We need a micro servo's upper housing, which closes the gear room, guides the output and carries the servo. Heights are from the mounting face, also the joint below; x is from mid-length. Two 2 mm mounting screws stand at x = ±14. At x = 5.6 turns an output gear: wheel 9.14 mm across from 3.7 to 6.9, shoulder 5.6 mm up to 7.85, then a 4.8 mm journal, with the horn's hub from 9.6 up. A 40-degree lug on its wheel, toward +x at neutral, out to 4.55 mm radius and up to 7.8, must be stopped 98 degrees each side of neutral, at 39 N. A fixed 1 mm pin at x = 0, its end chamfered 0.1 mm, ends at 8.8 and pushes sideways with 31 N; the gear on it ends at 7.35. The journal pushes with 44 N. Lower wheels, up to 9.32 mm across at x = 0 and 9.44 at x = 5.6, end by 3.4. The middle case below is 23 x 11.8 mm at the joint; two lips on its end walls, 0.9 mm thick, 4 long and 0.7 high, enter this part from x = ±10.5 to ±11.4. Four 1.2 mm screws enter 3.4 mm from below at x = ±10.1, y = ±4.5. Yearly need: 200,000.

Mounting ears and output bearing belong in one piece, so most of a push on the horn reaches the vehicle without crossing a joint. It is an ABS moulding parted at the ears' underside, with both bearing seats on the same core so that they stay in line.

Only the output wheel and the long gear beside it need height. The roof stays flat at 5.2 mm, and two merged towers with 1 mm walls rise to 8.9. A collar lengthens the output's bore to 1.6 mm; 44 N on 4.8 x 1.5 mm of it is 6 MPa. The pin's end would have only 0.6 mm of seat in the tower's roof, about 50 MPa. A boss 0.5 mm high below the roof brings the seat to 1.1 mm and 28 MPa, and it is also the gear's thrust face. The pip that closes this seat from above reaches 10.0, 0.4 mm over the foot of the horn's hub, so the horn's arms must start higher than that. Two ribs under the roof stop the lug. The ears are 1.6 mm thick, with each hole slotted to the tip. Screw pilots are 0.95 mm, for threads formed by the screws.

The model, in CadQuery:

```python
"""Top case. Here z is from the bottom of the whole servo: the mounting face, from which the brief counts, lies at z = 15.8."""

import math
import cadquery as cq

LENGTH, WIDTH = 23.2, 12.0  # at the cover's seam, where the case is widest
CORNER_R = 0.6
EDGE_R = 0.3
INSIDE_R = 0.25
WALL = 1.0
ROOF_T = 1.2
DRAFT = 0.5  # degrees, on the long walls
FEATURE_DRAFT = 1.0  # degrees, on the towers, collar, pip and boss
LEAD_IN_DRAFT = 5.0  # degrees, on the label field and the lips' pockets
LEAD_IN = 0.2
FIT = 0.05  # play a side between the case's parts
COVER_SEAM = 5.0
TOP_SEAM = 15.8  # underside of the ears
WELL = 15.3
ROOF = 21.0
TOWER_TOP = 24.7
TOWER_D, LESSER_TOWER_D, TOWER_BLEND = 11.6, 6.0, 0.5
COLLAR_D, COLLAR_H = 6.3, 0.6
PIP_D, PIP_H = 2.2, 1.1
FIELD_X, FIELD_L, FIELD_W, FIELD_DEPTH = -7.2, 7.0, 10.0, 0.1  # label field
DIMPLE_X, DIMPLE_D, DIMPLE_DEPTH, DIMPLE_PIP_D = -6.7, 2.2, 0.3, 0.8
EAR_SPAN, EAR_T, EAR_R, EAR_EDGE_R = 32.2, 1.6, 1.2, 0.2
EAR_PITCH, EAR_HOLE, EAR_SLOT = 28.0, 2.0, 1.0  # 9 g servo mount, for 2 mm screws
SEAM_L = LENGTH - 2 * (TOP_SEAM - COVER_SEAM) * math.tan(math.radians(DRAFT))
SEAM_W = WIDTH - (LENGTH - SEAM_L)
TOWER_CEILING = TOWER_TOP - WALL
SCREW_X, SCREW_Y = 10.1, 4.5
SCREW_PILOT = 0.95
PILOT_DEPTH = 3.9
TOP_POST_R, POST_BLEND = 1.45, 0.4
SCREWS = [(sx * SCREW_X, sy * SCREW_Y) for sx in (-1, 1) for sy in (-1, 1)]
AXES_APART = 5.6  # gear pin and output
OUTPUT_X = 5.6
PIN_X = OUTPUT_X - AXES_APART
WHEEL_GAP, DECK_GAP = 0.3, 0.2  # between wheels that overlap, and under the first: more than they can float and tilt
FACE_1, FACE_2, FACE_3, FACE_4 = 0.6, 1.0, 1.5, 3.2  # wheels' widths
GEAR_1_Z = WELL + DECK_GAP
GEAR_2_Z = GEAR_1_Z + FACE_1 + WHEEL_GAP
GEAR_3_Z = GEAR_2_Z + FACE_2 + WHEEL_GAP
OUTPUT_Z = GEAR_3_Z + FACE_3 + WHEEL_GAP
JOURNAL_FIT = 0.06
PUSH_FIT = 0.01
PIN_D, PIN_L, PIN_Z, PIN_ROOM = 1.0, 12.0, 12.6, 0.2  # pressed to the floor of its seat in the deck, with room over it
PIN_BOSS_H = 0.5  # under the lesser tower's roof, round the pin's upper end
PIN_BOSS_Z = TOWER_CEILING - PIN_BOSS_H
SPLINE_D = 4.8
SHOULDER_D = 5.6
TRAVEL, OVERTRAVEL = 90, 8  # degrees to each side of neutral: commanded, and from there to the stop
LUG_ANGLE = 40
LUG_GAP = 0.1
STOP_ANGLE = 25
STOP_GAP = 0.15
LIP_T, LIP_L, LIP_H, LIP_FIT = 0.9, 4.0, 0.7, 0.03
BOSS_D = 2.6


def level(z):
    """A workplane at height z that looks up."""
    return cq.Workplane("XY", origin=(0, 0, z))


def level_down(z):
    """A workplane at height z that looks down, for shapes that are symmetric about y = 0."""
    return cq.Workplane(cq.Plane((0, 0, z), (1, 0, 0), (0, 0, -1)))


def rounded_rectangle(length, width, radius):
    return cq.Sketch().rect(length, width).vertices().fillet(radius)


def cone(bottom_r, top_r, height, foot):
    """An upright cone that stands on the point foot."""
    return cq.Solid.makeCone(bottom_r, top_r, height, cq.Vector(*foot), cq.Vector(0, 0, 1))


def sector(plane, inner_r, outer_r, start, end):
    def at(radius, angle):
        return radius * math.cos(math.radians(angle)), radius * math.sin(math.radians(angle))

    middle = (start + end) / 2
    return (
        plane.moveTo(*at(inner_r, start))
        .lineTo(*at(outer_r, start))
        .threePointArc(at(outer_r, middle), at(outer_r, end))
        .lineTo(*at(inner_r, end))
        .threePointArc(at(inner_r, middle), at(inner_r, start))
        .close()
    )


def room_outline(length, width, post_r):
    """The room inside a case part of that outside size, between the four screw posts."""
    x, y = length / 2 - WALL, width / 2 - WALL
    post_x = SCREW_X - math.sqrt(post_r ** 2 - (y - SCREW_Y) ** 2)  # where the posts meet the long walls
    post_y = SCREW_Y - math.sqrt(post_r ** 2 - (x - SCREW_X) ** 2)  # and the end walls
    mid_x, mid_y = SCREW_X - post_r * math.sqrt(0.5), SCREW_Y - post_r * math.sqrt(0.5)
    room = (
        cq.Workplane("XY")
        .moveTo(-post_x, -y)
        .lineTo(post_x, -y)
        .threePointArc((mid_x, -mid_y), (x, -post_y))
        .lineTo(x, post_y)
        .threePointArc((mid_x, mid_y), (post_x, y))
        .lineTo(-post_x, y)
        .threePointArc((-mid_x, mid_y), (-x, post_y))
        .lineTo(-x, -post_y)
        .threePointArc((-mid_x, -mid_y), (-post_x, -y))
        .close()
    )
    return cq.Sketch().face(room.val()).vertices().fillet(POST_BLEND)


def tower_outline(plane, inset=0.0):
    """The two round towers, blended where they meet."""
    main_r, lesser_r, centres = TOWER_D / 2 - inset, LESSER_TOWER_D / 2 - inset, OUTPUT_X - PIN_X
    to_main, to_lesser = main_r + TOWER_BLEND, lesser_r + TOWER_BLEND
    along = (to_lesser ** 2 - to_main ** 2 + centres ** 2) / (2 * centres)
    blend = cq.Vector(PIN_X + along, math.sqrt(to_lesser ** 2 - along ** 2), 0)
    main, lesser = cq.Vector(OUTPUT_X, 0, 0), cq.Vector(PIN_X, 0, 0)
    on_main = main + (blend - main) * (main_r / to_main)
    on_lesser = lesser + (blend - lesser) * (lesser_r / to_lesser)
    crease = blend + ((on_main + on_lesser) * 0.5 - blend).normalized() * TOWER_BLEND
    return (
        plane.moveTo(on_main.x, -on_main.y)
        .threePointArc((OUTPUT_X + main_r, 0), (on_main.x, on_main.y))
        .threePointArc((crease.x, crease.y), (on_lesser.x, on_lesser.y))
        .threePointArc((PIN_X - lesser_r, 0), (on_lesser.x, -on_lesser.y))
        .threePointArc((crease.x, -crease.y), (on_main.x, -on_main.y))
        .close()
    )


case = (
    level(TOP_SEAM)
    .placeSketch(rounded_rectangle(SEAM_L, SEAM_W, CORNER_R))
    .extrude(ROOF - TOP_SEAM, taper=DRAFT)
    .faces(">Z").edges().fillet(EDGE_R)
)

# Ears
ear_spread = EAR_T * math.tan(math.radians(DRAFT))
ear_opening = (
    level_down(TOP_SEAM + EAR_T)
    .moveTo(EAR_SPAN / 2, 0)
    .rect(EAR_SPAN - EAR_PITCH, EAR_SLOT + 2 * ear_spread)
    .extrude(EAR_T, taper=DRAFT)
    .union(cq.Workplane(obj=cone(EAR_HOLE / 2, EAR_HOLE / 2 + ear_spread, EAR_T, (EAR_PITCH / 2, 0, TOP_SEAM))))
)
ears = (
    level(TOP_SEAM)
    .placeSketch(rounded_rectangle(EAR_SPAN, SEAM_W, EAR_R))
    .extrude(EAR_T, taper=DRAFT)
    .cut(ear_opening)
    .cut(ear_opening.mirror("YZ"))
    .faces(">Z").edges().fillet(EAR_EDGE_R)
)
case = case.union(ears)

# Gear towers, with the output's collar and the pip over the gear pin
towers = (
    tower_outline(level(ROOF - 2 * EDGE_R))
    .extrude(TOWER_TOP - ROOF + 2 * EDGE_R, taper=FEATURE_DRAFT)
    .faces(">Z").edges().fillet(EDGE_R)
)
case = case.union(towers)
for x, diameter, height in ((OUTPUT_X, COLLAR_D, COLLAR_H), (PIN_X, PIP_D, PIP_H)):
    case = case.union(
        level(TOWER_TOP)
        .moveTo(x, 0)
        .circle(diameter / 2)
        .extrude(height, taper=FEATURE_DRAFT)
        .faces(">Z").edges().fillet(EDGE_R / 2)
    )

# Label field and its round mark
field = (
    level_down(ROOF)
    .center(FIELD_X, 0)
    .placeSketch(rounded_rectangle(FIELD_L, FIELD_W, EDGE_R))
    .extrude(FIELD_DEPTH, taper=LEAD_IN_DRAFT)
)
dimple_floor = (DIMPLE_X, 0, ROOF - DIMPLE_DEPTH)
case = (
    case.cut(field)
    .cut(cq.Workplane(obj=cone(DIMPLE_D / 2 - DIMPLE_DEPTH, DIMPLE_D / 2 + FIELD_DEPTH, DIMPLE_DEPTH, dimple_floor)))
    .union(cq.Workplane(obj=cone(DIMPLE_PIP_D / 2, DIMPLE_PIP_D / 4, DIMPLE_DEPTH / 2, dimple_floor)))
)

# Gear room
room = (
    level(TOP_SEAM)
    .placeSketch(room_outline(SEAM_L, SEAM_W, TOP_POST_R))
    .extrude(ROOF - ROOF_T - TOP_SEAM, taper=DRAFT)
    .faces(">Z").edges().fillet(INSIDE_R)
)
tower_room = tower_outline(level(OUTPUT_Z), WALL).extrude(TOWER_CEILING - OUTPUT_Z, taper=DRAFT)
# Pockets for the two lips on the middle case's end walls, which enter the top case under its ears
lip_pockets = (
    level(TOP_SEAM)
    .rarray(SEAM_L - 2 * WALL + LIP_T + LIP_FIT - WALL, 1, 2, 1)
    .rect(LIP_T + LIP_FIT + WALL, LIP_L + 2 * LIP_FIT)
    .extrude(LIP_H + 2 * FIT, taper=LEAD_IN_DRAFT)
)
case = (
    case.cut(room)
    .cut(tower_room)
    .cut(lip_pockets)
    .union(cq.Workplane(obj=cone(DIMPLE_D / 2, DIMPLE_D / 2 + DIMPLE_DEPTH, DIMPLE_DEPTH,
                                 (DIMPLE_X, 0, ROOF - ROOF_T - DIMPLE_DEPTH))))
)

# The two stops that the output gear's lug meets
stop_from, stop_z = TRAVEL + OVERTRAVEL + LUG_ANGLE / 2, OUTPUT_Z + FACE_4 + STOP_GAP
stop = sector(
    level(stop_z).center(OUTPUT_X, 0),
    SHOULDER_D / 2 + LUG_GAP, (TOWER_D - WALL) / 2, stop_from, stop_from + STOP_ANGLE,
).extrude(TOWER_CEILING - stop_z)
case = case.union(stop).union(stop.mirror("XZ"))

# Boss that carries the gear pin's upper end and takes gear 3's thrust
case = case.union(
    level_down(TOWER_CEILING)
    .moveTo(PIN_X, 0)
    .circle(BOSS_D / 2)
    .extrude(PIN_BOSS_H, taper=FEATURE_DRAFT)
)

# Output bearing, seat of the gear pin and the screws' pilot holes
for x, diameter, foot, top, mouth in ((OUTPUT_X, SPLINE_D + JOURNAL_FIT, TOWER_CEILING, TOWER_TOP + COLLAR_H, LEAD_IN / 2),
                                      (PIN_X, PIN_D + PUSH_FIT, PIN_BOSS_Z, PIN_Z + PIN_L + PIN_ROOM, LEAD_IN)):
    case = (
        case.cut(level(foot).moveTo(x, 0).circle(diameter / 2).extrude(top - foot))
        .cut(cq.Workplane(obj=cone(diameter / 2 + mouth, diameter / 2, mouth, (x, 0, foot))))
    )
case = case.cut(level(TOP_SEAM).pushPoints(SCREWS).circle(SCREW_PILOT / 2).extrude(PILOT_DEPTH))
for x, y in SCREWS:
    case = case.cut(cq.Workplane(obj=cone(SCREW_PILOT / 2 + LEAD_IN, SCREW_PILOT / 2, LEAD_IN, (x, y, TOP_SEAM))))

result = case
```
